The control head of a hand-steered lifter sits on a 40 mm square stem, which must be fixed at right angles to a 40 mm square cross tube with 4 mm corner radii. This part is the joint between them, held by two square M6 U-bolts round the cross tube with legs 48 mm apart. An operator pushes the head with 200 N in any direction, about 0.33 m from the joint. It must come apart with ordinary spanners; one is needed for each of 60 lifters a year.

An up or down push is the hard case, because it tries to roll the joint round the cross tube. It makes 200 × 0.33 = 66 Nm. The plate tips on the edge of the tube's flat, 16 mm from centre, and the legs on the other side hold at 24 mm. They carry 66 / 0.04 = 1.65 kN, about 0.8 kN each.

The U-bolts stand 74 mm apart, so their nuts are about 11 mm clear of the stem, which leaves room for weld and socket. From a leg to the stem's side is 17 mm. On half the plate's height, 33 mm, 0.8 kN bends 6 mm steel at about 70 MPa, well within S235.

The plate is 96 × 66 mm with 8 mm corners and four 6.6 mm holes. Laser cutting makes it in one pass. The stem is welded on square, and both are zinc plated together.

The part in OpenSCAD (millimetres):

```openscad
// Stem plate.

$fn = 96;

eps = 0.01;
base_r = 8;
small_u_pitch = 48;
clear_6 = 6.6;
bracket_t = 6;
stem_plate = [96, 66];
stem_u_y = 37;

function grid(a, b) = [for (s = [-1, 1], t = [-1, 1]) [s * a, t * b]];

// A rounded plate with holes of one size.
module rectangle(size, radius, points, d) {
    difference() {
        offset(r = radius)
            square([size.x - 2 * radius, size.y - 2 * radius], center = true);
        for (p = points)
            translate(p)
                circle(d = d);
    }
}

linear_extrude(height = bracket_t)
    rectangle(stem_plate, base_r, grid(stem_u_y, small_u_pitch / 2), clear_6);
```
